The heated lid of a laboratory thermal cycler turns on two friction hinges, and each hinge's sleeve, 12 mm in diameter, 20 mm long and knurled, needs a firm stand on the instrument. The stand sits in a pocket of the housing, 26 mm wide and 25 mm from front to rear; above the middle of the pocket's floor the hinge axis lies at 31 mm, and the floor has two 4.5 mm screw holes, 12 mm apart from front to rear about that middle, each in an 8.4 mm seat for an O-ring that keeps spills out. The lid swings 90° and leaves a radius of 16 mm free round the axis, and when fully open its edge stands 14 mm behind and 8 to 10 mm below the axis; a hand pushing the open lid against its stop loads each stand, 22.5 mm to the side of its middle, with 180 N upward, 30 N rearward and 2,500 N mm, alcohol is used for cleaning, and the yearly number is 6,000.

The stand must hold a sleeve 31 mm up, inside a lid that swings round it. The same section serves over the whole width, so it is extruded in aluminium 6063, sawn to 25 mm, reamed and tapped.

The top is round, with a 12 mm radius about the hinge axis. That leaves 6 mm of metal round the sleeve and 4 mm to the moving lid; square corners would reach out 17 mm and strike it. Below the axis the rear face is straight, 12 mm behind the axis, and the fully open lid stands 2 mm from it.

The foot is 24 mm from front to rear. It covers both O-ring seats, whose outer edges lie 10.2 mm from the middle, and closes them with a flat face.

Two blind M4 threads, 10 mm deep, take screws from below, so no hole opens into the wet side. The worst pull on one screw is (2,500 + 30 × 31) / 12 + 180 × (22.5 + 12.5) / 12.5 / 2 = 538 N. The outside is powder-coated; bore and threads stay bare.

CAD program (FreeCAD, mm):

```python
"""Hinge mount."""

import FreeCAD as App
import Part
from FreeCAD import Vector

WALL = 3
PLATE_Z = 197
PLATE_T = 2
PLATE_TOP = PLATE_Z + PLATE_T
SEAT_Z = PLATE_TOP + WALL
HINGE_Z = 233
KNUCKLE = 12
MOUNT_X = (38, 63)
MOUNT_SCREWS = (-6, 6)


def pitch_of(d):
    return {3: 0.5, 4: 0.7, 5: 0.8}[d]


def holes(shape, d, z0, z1, spots):
    for x, y in spots:
        shape = shape.cut(Part.makeCylinder(d / 2, z1 - z0, Vector(x, y, z0)))
    return shape


def tapped(shape, d, z0, z1, spots):
    """Blind threads, drilled three pitches deeper."""
    shape = holes(shape, d, z0, z1, spots)
    return holes(shape, d - pitch_of(d), z0, z1 + 3 * pitch_of(d), spots)


MOUNT_H = HINGE_Z - SEAT_Z
MOUNT_W = MOUNT_X[1] - MOUNT_X[0]

x0 = -MOUNT_W / 2
foot_l = Vector(x0, -KNUCKLE, 0)
foot_r = Vector(x0, KNUCKLE, 0)
side_l = Vector(x0, -KNUCKLE, MOUNT_H)
side_r = Vector(x0, KNUCKLE, MOUNT_H)
top = Vector(x0, 0, MOUNT_H + KNUCKLE)

profile = Part.Wire([
    Part.LineSegment(foot_l, foot_r).toShape(),
    Part.LineSegment(foot_r, side_r).toShape(),
    Part.Arc(side_r, top, side_l).toShape(),
    Part.LineSegment(side_l, foot_l).toShape(),
])
mount = Part.Face(profile).extrude(Vector(MOUNT_W, 0, 0))
mount = mount.cut(Part.makeCylinder(6, MOUNT_W, Vector(x0, 0, MOUNT_H), Vector(1, 0, 0)))
mount = tapped(mount, 4, 0, 10, [(0, y) for y in MOUNT_SCREWS])

result = mount
Part.show(result)
```
